A rocker with two rollers swings on this pin and carries a quarter of a 30 t vessel.

- Datum: the rocker's middle plane, distances along the pin.
- Two bronze bushes in the rocker, 40 mm bore, bear from 38.6 to 85.6 on each side.
- Two fixed steel cheeks with 40 mm bores stand from 89.6 to 108.6 on each side.
- On the front cheek sits a welded collar, 40 mm bore, 76 mm outside, 14 thick. An 8 mm spring pin crosses its middle and must lock this piece.
- On half of the rockers, the driven ones, a gear guard stands behind the rear cheek, from 112 on, and covers the pin's end.
- Load 85 kN across the pin. The rocker swings up to 40°, slowly, and its bushes try to turn the pin with about 250 N·m.
- It goes in from the front, and comes out for service.
- Dust and rain. 120 a year.

Bending decides the steel. From the middle of a bush to the middle of a cheek is 37 mm, so half the load gives 42.5 kN x 37 mm = 1.57 kN·m. On a 39.94 mm pin that is 251 MPa. I turn it from 42CrMo4 bar bought quenched and tempered, with a yield of 650 MPa or more, and grind it for the bushes.

The diameter leaves 0.06 mm in the 40 mm bores, so the pin slides in by hand. It is 231.2 mm long under its head: collar, both cheeks and all between, ending flush with the rear cheek. The head, 48 x 6 mm, stops on the collar. It lies flat there, so nothing gets behind it to pull, and on a driven rocker the gear guard keeps a drift from the rear end. So the head has an M10 thread for a puller in its middle. It runs out into the cross hole, which leaves 9 mm of thread, a little more than an M10 nut has. For service the vessel is taken off and the rocker hung in a sling, since it drops once the pin is out. The spring pin is driven out next; then a tube over the head stands on the collar, and a screw through it draws the pin loose.

The 8 mm cross hole lies 7 mm below the head, in the collar's middle. There the pin carries hardly any bending, so the hole costs little strength. The spring pin through it stops both turning and creeping out.

CAD program (CadQuery, mm):

```python
"""Pivot pin, drawn along z from under its head: z = 0 is the collar's front face, 122.6 in front of the rocker's middle plane, and the pin runs to the rear along -z."""

import cadquery as cq

T19 = 19.05
RUN = 0.06
PIN_D = 40
BUSH_FLANGE = (66, 3)
SIDE_PLAY = 1
PIN_HEAD = (48, 6)
PULLER_THREAD = (10, 12)  # M10, from the head's face; after 9 it runs out into the cross hole
ROLLER_W = 120
PLATE_IN = ROLLER_W / 2 + 5
PLATE_OUT = PLATE_IN + T19
TUBE_END = PLATE_OUT + 1.5
CHEEK_IN = TUBE_END + BUSH_FLANGE[1] + SIDE_PLAY
CHEEK_OUT = CHEEK_IN + T19
COLLAR = (76, 14)
CROSS_PIN = (8, 75, 1.5)  # ISO 8752: diameter, length, wall; it locks the pivot pin in its collar, and shears at 850 N m against the bushes' 250


def headed_pin(length, d=PIN_D, head=PIN_HEAD, edge=1):
    shank = cq.Workplane("XY").circle((d - RUN) / 2).extrude(-length).faces("<Z").edges().chamfer(edge)
    cap = cq.Workplane("XY").circle(head[0] / 2).extrude(head[1]).edges("%CIRCLE").chamfer(edge)
    return shank.union(cap)


cross_hole = (
    cq.Workplane("YZ", origin=(0, 0, -COLLAR[1] / 2))
    .circle(CROSS_PIN[0] / 2)
    .extrude(PIN_D / 2, both=True)
)

pin = (
    headed_pin(2 * CHEEK_OUT + COLLAR[1])
    .cut(cross_hole)
    .faces(">Z")
    .workplane(origin=(0, 0, PIN_HEAD[1]))
    .hole(*PULLER_THREAD)
)

result = pin
```
